Water drawn through a pool cleaner at 4 to 6 m³/h must rock this piece 8° each way, so that its blows shake the cleaner forward. It hangs on a fixed 6.35 mm steel axle, the datum here, between side walls about 36 mm to each side. Buffers face it 40.3 mm ahead and behind, and are struck about 41 mm below the axle with up to 37 N, each some 8 times a second. At mid-swing about 6 mm should stay open at each end. Each side carries a loose sealing strip, 2 mm thick and 8.6 wide, bent to a half circle of 29.8 mm mean radius about a point 38 mm below the axle, with 5 mm straight legs. The strip must be able to retreat 1.5 mm. Gritty, chlorinated water is the only lubricant. Build 20,000 a year.

Acetal slides on wet steel without a bush and stands repeated bending, so shell and bearing are one moulding. The shell is a half-cylinder of 33 mm radius and 3.4 mm wall. Its lower edges end in 4.4 mm beads, which take the blows.

The hub is 71.2 mm long, which spreads the load and guides the shell between the walls. Its bore is moulded small and drilled true to 6.5 mm. A 2.5 mm blend joins shell and hub: 37 N x 36 mm over 100 mm³ of section is 13 MPa there, and I estimate 20 in the slotted ends, where acetal endures about 28.

Each end has a slot 2.4 mm wide and 7.5 mm deep for the strip. Its inner lip is interrupted, so water gets behind the strip and presses it to the wall. A round hollow under the hub keeps the wall even.

The model, in build123d:

```python
"""Oscillator. Half-cylinder that the flow rocks, with a seal slot in each end. Acetal: its long hub is the bearing on the fixed axle."""

from math import cos, radians, sin, tan
from build123d import *

DRAFT = 1.0
PLAY = 0.2  # running clearance between mouldings
SHELL_R, SHELL_T, SHELL_HALF = 33, 3.4, 33.5
SHELL_DROP, SHELL_LEG = 38, 8  # axle to the shell's centre; straight legs under it
BEAD_D, BEAD_Y = 4.4, 32
HUB_D, HUB_HALF, HUB_BORE, HUB_BLEND = 12, 35.6, 6.5, 2.5
COVE_R, COVE_DROP = 6, 11.2  # the round hollow under the hub
SEAL_R, SEAL_T, SEAL_LEG, SEAL_TRAVEL = 29.8, 2, 5, 1.5
SEAL_IN = 27.5


def slope(run, angle=DRAFT):
    return run * tan(radians(angle))


def outline(*points):
    """A closed outline; a third number rounds that corner."""
    with BuildSketch() as sketch:
        with BuildLine():
            Polyline([p[:2] for p in points], close=True)
        make_face()
        for p in points:
            if len(p) > 2:
                fillet(sketch.vertices().sort_by_distance((*p[:2], 0))[0], p[2])
    return sketch.sketch


def arch(r_in, r_out, leg, flare=0):
    """An upturned U about the shell's centre, across the axle; its legs may flare by some degrees."""
    knee = lambda r, s: (s * r * cos(radians(flare)), r * sin(radians(flare)) - SHELL_DROP)
    foot = lambda r, s: (s * (r + slope(leg, flare)), -SHELL_DROP - leg)
    with BuildSketch() as sketch:
        with BuildLine():
            for r in (r_in, r_out):
                ThreePointArc(knee(r, -1), (0, r - SHELL_DROP), knee(r, 1))
            for s in (1, -1):
                Polyline(knee(r_in, s), foot(r_in, s), foot(r_out, s), knee(r_out, s))
        make_face()
    return sketch.sketch


drilled = True

slot_in, slot_out = SEAL_R - SEAL_T / 2 - PLAY, SEAL_R + SEAL_T / 2 + PLAY
floor, hub = SEAL_IN - SEAL_TRAVEL, HUB_D / 2
with BuildPart() as shell:
    with BuildSketch(Plane.YZ) as section:
        add(arch(SHELL_R - SHELL_T, SHELL_R, SHELL_LEG, flare=2))
        with Locations([(s * BEAD_Y, -SHELL_DROP - SHELL_LEG) for s in (1, -1)]):
            Circle(BEAD_D / 2)
        Circle(hub)
        add(outline((-hub, 0), (-hub - 0.1, -7), (hub + 0.1, -7), (hub, 0)))
        fillet([section.vertices().sort_by_distance((s * hub, SHELL_R - SHELL_DROP, 0))[0] for s in (1, -1)], HUB_BLEND)
    extrude(amount=SHELL_HALF, both=True)
    Cylinder(hub - 0.5, 2 * HUB_HALF, rotation=(0, 90, 0))
    # A round cove under the hub keeps the wall even
    half = floor - 2.2
    revolve(Pos(0, 0, -COVE_DROP) * outline((-half, 0), (0.3 - half, COVE_R, 1.5), (half - 0.3, COVE_R, 1.5), (half, 0)), Axis((0, 0, -COVE_DROP), (1, 0, 0)), mode=Mode.SUBTRACT)
    for s in (1, -1):
        end = Plane.YZ.offset(s * SHELL_HALF)
        # The inner lip stands at the crown and round each tip; between them the water gets behind the seal
        with BuildSketch(end):
            add(arch(slot_in - 1.5, SHELL_R - 1, SHELL_LEG - 1))
            with Locations((20, -SHELL_DROP + 15), (-20, -SHELL_DROP + 15)):
                Rectangle(30, 32, mode=Mode.SUBTRACT)
        extrude(amount=-s * (SHELL_HALF - floor + 2))
        extrude(end * arch(slot_in, slot_out, SEAL_LEG + PLAY), amount=SHELL_HALF - floor, dir=(-s, 0, 0), mode=Mode.SUBTRACT)
    # The bore is cored with draft from both ends, then drilled true
    mouth, waist = (HUB_BORE / 2, HUB_BORE / 2) if drilled else (HUB_BORE / 2 - 0.1, HUB_BORE / 2 - 0.5)
    lead = HUB_BORE / 2 + 0.5 - mouth
    bore = outline((-HUB_HALF, 0), (-HUB_HALF, mouth + lead), (lead - HUB_HALF, mouth), (0, waist), (HUB_HALF - lead, mouth), (HUB_HALF, mouth + lead), (HUB_HALF, 0))
    revolve(bore, Axis.X, mode=Mode.SUBTRACT)

result = shell.part
```
